- The lid under a steering servo's electronics, clamped by the screws that hold the whole case together.
- Datum: centre of the seam with the middle case, z up, y toward the lead.
- Middle case at the seam: 40.8 x 20.4 mm outside, walls 1.1 mm. Four screw columns end at z 0, at x ±7.5, y ±17.7, for 2 mm screws with heads 3.2 wide and 1.3 high.
- Circuit board, 15.4 x 35.8 mm, underside at z -0.8, notched at the corners to 2.4 mm from the screw axes. One screw holds it near the middle, and nothing yet stops its +y end from dropping. Pins and a screw head hang to z -2.1.
- Motor, 17 mm across, upright at x 0, y -10.45: its can ends 0.2 mm above the seam, and its rear bearing reaches down through the board to z -0.8.
- Rubber grommet, mid +y end wall: 6.2 mm wide, 0.2 mm below the seam; inside the wall 7.6 wide, down to z -0.8.
- The chassis floor is at z -5.8.
- Vibration, dust, -10 to 60 °C; 50,000 a year.

The cover must carry screw clamping without bending, clear the solder pins and support the loose end of the board. It is moulded in PBT-GF30, like a shallow tray 3.8 mm deep with a 1 mm floor. That leaves 0.7 mm under the lowest screw head and 2 mm above the chassis floor.

Bosses in the corners rise to the seam and bear directly on the columns, so the clamp force runs straight through and not through the floor. The screw heads sink into 3.5 mm bores below. Round each boss a ledge stops 0.2 mm under the board, which catches it in vibration without pressing on it.

Short lips rise 0.9 mm into the middle case, with about 0.1 mm of play, and place the cover sideways. They leave the middle of the end wall free for the grommet, and there the plain rim squeezes the rubber by its 0.2 mm.

The part in FreeCAD (millimetres):

```python
"""Bottom cover. Here z = 0 is its underside, and the seam with the middle case is at z = 3.8."""

import math
import FreeCAD as App
import Part
from FreeCAD import Vector

DRAFT = 0.6
CASE_W, CASE_L, CASE_R = 20, 40.4, 1.2  # at the upper seam
UPPER_SEAM = 23.7
LOWER_SEAM = 3.8
WALL = 1.1
COVER_FLOOR = 1.0
LIP_T, LIP_H, RIM_PLAY = 0.9, 0.9, 0.1  # locating lips
SIDE_LIP, END_LIP = (-4, 13), (4, 5.1)  # from and to
EDGE_R = 0.4
CASE_SCREW_X, CASE_SCREW_Y = 7.5, 17.7
CASE_SCREWS = [(sx * CASE_SCREW_X, sy * CASE_SCREW_Y) for sy in (1, -1) for sx in (1, -1)]
CASE_CLEAR_D = 2.3
HEAD_SEAT_Z, HEAD_BORE_D, LEDGE_R, LEDGE_Z, COVER_BOSS_R = 1.6, 3.5, 2.8, 2.8, 2.1


def slope(height, angle=DRAFT):
    return height * math.tan(math.radians(angle))


LOWER_GROWTH = slope(UPPER_SEAM - LOWER_SEAM)  # the middle case widens downward by its draft


def centred_box(x, y, z, width, length, height):
    return Part.makeBox(width, length, height, Vector(x - width / 2, y - length / 2, z))


def rectangle(x, y, z, width, length):
    dx, dy = width / 2, length / 2
    points = [(x - dx, y - dy), (x + dx, y - dy), (x + dx, y + dy), (x - dx, y + dy), (x - dx, y - dy)]
    return Part.makePolygon([Vector(px, py, z) for px, py in points])


def drafted(x, y, z, width, length, height, angle=DRAFT):
    """A rectangle extruded up by height, narrowing by its draft."""
    inset = 2 * slope(height, angle)
    root = rectangle(x, y, z, width, length)
    tip = rectangle(x, y, z + height, width - inset, length - inset)
    return Part.makeLoft([root, tip], True, True)


def case_outline(z, grow=0.0, inset=0.0):
    """The case's plan at height z, grown all round, then inset by a draft."""
    corner_r = max(CASE_R + grow, 0.6)
    x = CASE_W / 2 + grow - corner_r
    y = CASE_L / 2 + grow - corner_r
    r = corner_r - inset
    up = Vector(0, 0, 1)
    return Part.Wire([
        Part.makeLine(Vector(x + r, -y, z), Vector(x + r, y, z)),
        Part.makeCircle(r, Vector(x, y, z), up, 0, 90),
        Part.makeLine(Vector(x, y + r, z), Vector(-x, y + r, z)),
        Part.makeCircle(r, Vector(-x, y, z), up, 90, 180),
        Part.makeLine(Vector(-x - r, y, z), Vector(-x - r, -y, z)),
        Part.makeCircle(r, Vector(-x, -y, z), up, 180, 270),
        Part.makeLine(Vector(-x, -y - r, z), Vector(x, -y - r, z)),
        Part.makeCircle(r, Vector(x, -y, z), up, 270, 360),
    ])


def case_block(bottom, grow, angle):
    """The case's plan from the lower seam down to bottom, narrowing by angle."""
    inset = slope(LOWER_SEAM - bottom, angle)
    return Part.makeLoft([case_outline(bottom, grow, inset), case_outline(LOWER_SEAM, grow)], True, True)


def corners(z, radius, height):
    """A block in each corner of the case, rounded about its screw."""
    inside = centred_box(0, 0, z, CASE_W - WALL, CASE_L - WALL, height)
    blocks = []
    for x, y in CASE_SCREWS:
        size = 4 + 2 * radius
        block = centred_box(x + math.copysign(2, x), y + math.copysign(2, y), z, size, size, height)
        uprights = [e for e in block.Edges if e.BoundBox.ZLength > height / 2]
        blocks.append(block.makeFillet(radius, uprights).common(inside))
    return blocks


cover = case_block(0, LOWER_GROWTH, 2 * DRAFT)
cover = cover.makeFillet(EDGE_R, [e for e in cover.Edges if e.CenterOfMass.z < 0.01])
cover = cover.cut(case_block(COVER_FLOOR, LOWER_GROWTH - WALL - RIM_PLAY, DRAFT))

# Lips that enter the middle case, clear of the motor, the columns and the grommet
side_x, end_y = (size / 2 + LOWER_GROWTH - WALL - RIM_PLAY - LIP_T / 2 for size in (CASE_W, CASE_L))
root_t = LIP_T + 2 * slope(LOWER_SEAM - COVER_FLOOR) + 0.02
lip_h = LOWER_SEAM + LIP_H - COVER_FLOOR
lips = []
for side in (1, -1):
    lips.append(drafted(side * side_x, sum(SIDE_LIP) / 2, COVER_FLOOR, root_t, SIDE_LIP[1] - SIDE_LIP[0], lip_h))
    for end in (1, -1):
        lips.append(drafted(side * sum(END_LIP) / 2, end * end_y, COVER_FLOOR, END_LIP[1] - END_LIP[0], root_t, lip_h))
cover = cover.multiFuse(lips).removeSplitter()

# The screw heads sink into corner ledges, which lie just under the board; bosses on them bear on the middle case's columns
cover = cover.multiFuse(corners(COVER_FLOOR, LEDGE_R, LEDGE_Z - COVER_FLOOR)).removeSplitter()
cover = cover.multiFuse(corners(LEDGE_Z, COVER_BOSS_R, LOWER_SEAM - LEDGE_Z)).removeSplitter()
for x, y in CASE_SCREWS:
    cover = cover.cut(Part.makeCylinder(HEAD_BORE_D / 2, HEAD_SEAT_Z, Vector(x, y, 0)))
    cover = cover.cut(Part.makeCylinder(CASE_CLEAR_D / 2, LOWER_SEAM, Vector(x, y, 0)))

result = cover.removeSplitter()
Part.show(result)
```
